This shaft carries the drive down a welding robot's wrist to the tool flange. Distances run down the shaft from the bend axis.

At the top a bevel gear with an 8 mm D-bore (flat 1 mm deep) occupies 7.5 to 15 mm and is held by an M3 end screw. Below it are a 0.5 mm shim and a bearing of 8 × 16 × 5 from 15.5 mm, which locates the shaft. A second bearing, 10 × 19 × 5, starts at 155 mm and may float. The flange's gear has 108 teeth of module 0.8 between 169 and 179 mm, on an axis 50 mm away.

The housing between the bearings is bored 13 to 15 mm, and the shaft goes in from below. The flange's peak torque is 18 N m, in both directions. Grease lubricated; one per robot, 1,500 robots a year.

A 50 mm centre distance at module 0.8 means 125 teeth together, so this end has 17. At that size I cut the pinion on the shaft itself: turned against a centre, hobbed, case hardened at the pinion only, journals ground afterwards. The steel is 16MnCr5.

The shaft sees 18 × 17/108 = 2.8 N m. The tooth force is 2.8 / 0.0068 = about 412 N, and bending at the tooth root about 412 / (10 × 0.8 × 0.3) = 172 MPa. Taken as a 7 mm round, the flatted end sees some 42 MPa in shear.

Diameters fall from pinion to tip: 15.2, 11.4, 10, 9.6 and 8 mm, so the shaft enters from below. The steps at 20.5 and 160 mm are the bearings' shoulders. Between the bearings I keep 9.6 mm for stiffness; at peak torque it winds up about 0.3°, which is 3′ at the flange. The teeth run 1 mm past the wheel at both ends.

CAD program (CadQuery, mm):

```python
"""Twist shaft. z runs down from the bend axis, so the bevel gear's end is drawn lowest."""

import math
import cadquery as cq


def polar(radius, angle):
    return radius * math.cos(math.radians(angle)), radius * math.sin(math.radians(angle))


EDGE = 0.3
WRIST_SHAFT, FLAT_DEPTH = 8, 1
SPUR_MODULE = 0.8
SPUR_PINION = 17
SPUR_FROM = 169
SPUR_TO = 179
SPUR_BACKLASH = 0.025
SHIM = (8.1, 10.5, 0.5)
WHEEL_WEB, WHEEL_BACK = 7.5, 15
TAP_D, TAP_DEPTH, TAP_PITCH = 3, 8, 0.5  # end screw
SHAFT_BEARINGS = (WHEEL_BACK + SHIM[2], 155)
START = WHEEL_WEB + 0.2
# diameter of each step and the height it reaches
TWIST_SHAFT = [(8, SHAFT_BEARINGS[0] + 5), (9.6, SHAFT_BEARINGS[1] - 1), (10, SHAFT_BEARINGS[1] + 5), (11.4, SPUR_FROM - 1),
               (SPUR_MODULE * (SPUR_PINION + 2), SPUR_TO + 1)]


def turned(start, steps):
    """The stepped shaft, with its sharp edges chamfered."""
    points, z, previous = [(0, start)], start, 0
    for d, to in steps:
        r = d / 2
        if r - previous > EDGE + 0.05:
            points += [(r - EDGE, z), (r, z + EDGE)]
        else:
            points.append((r, z))
        if to == steps[-1][1]:
            points += [(r, to - EDGE), (r - EDGE, to)]
        else:
            points.append((r, to))
        z, previous = to, r
    points.append((0, z))
    return cq.Workplane("XZ").polyline(points).close().revolve(360, (0, 0, 0), (0, 1, 0))


def tooth_half_angle(module, teeth, backlash, radius):
    """Half the angle that an involute tooth of 20 degrees fills at a radius."""
    def involute(r):
        angle = math.acos(min(module * teeth / 2 * math.cos(math.radians(20)) / r, 1))
        return math.tan(angle) - angle
    return math.degrees((math.pi / 2 - backlash / module) / teeth + involute(module * teeth / 2) - involute(radius))


def spur_space(teeth, low, high):
    """The space between two teeth, centred on +x."""
    pitch = SPUR_MODULE * teeth / 2
    root, tip = pitch - 1.25 * SPUR_MODULE, pitch + 1.2 * SPUR_MODULE
    foot = pitch * math.cos(math.radians(20))
    right, left = [
        [polar(r, s * (180 / teeth - tooth_half_angle(SPUR_MODULE, teeth, SPUR_BACKLASH, r)))
         for r in (root, foot, (2 * foot + tip) / 3, tip)]
        for s in (-1, 1)
    ]
    return (
        cq.Workplane("XY", origin=(0, 0, low))
        .moveTo(*right[0])
        .lineTo(*right[1])
        .threePointArc(right[2], right[3])
        .lineTo(*left[3])
        .threePointArc(left[2], left[1])
        .lineTo(*left[0])
        .close()
        .extrude(high - low)
    )


shaft = turned(START, TWIST_SHAFT)

space = spur_space(SPUR_PINION, SPUR_FROM - 1, SPUR_TO + 1)
for k in range(SPUR_PINION):
    shaft = shaft.cut(space.rotate((0, 0, 0), (0, 0, 1), (k + 0.5) * 360 / SPUR_PINION))

# end screw: thread, tap drill and its point
core = (TAP_D - TAP_PITCH) / 2
deep = TAP_DEPTH + 2 * TAP_PITCH
end_screw = (
    cq.Workplane("XZ", origin=(0, 0, START))
    .polyline([
        (0, 0), (TAP_D / 2, 0), (TAP_D / 2, TAP_DEPTH), (core, TAP_DEPTH),
        (core, deep), (0, deep + core * math.tan(math.radians(20))),
    ])
    .close()
    .revolve(360, (0, 0, 0), (0, 1, 0))
)
shaft = shaft.cut(end_screw)

# flat
flat_from = WHEEL_WEB - 3
flat = cq.Workplane("XY").box(
    FLAT_DEPTH, 2 * WRIST_SHAFT, WHEEL_BACK - flat_from, centered=(False, True, False)
).translate((WRIST_SHAFT / 2 - FLAT_DEPTH, 0, flat_from))
shaft = shaft.cut(flat)

result = shaft
```
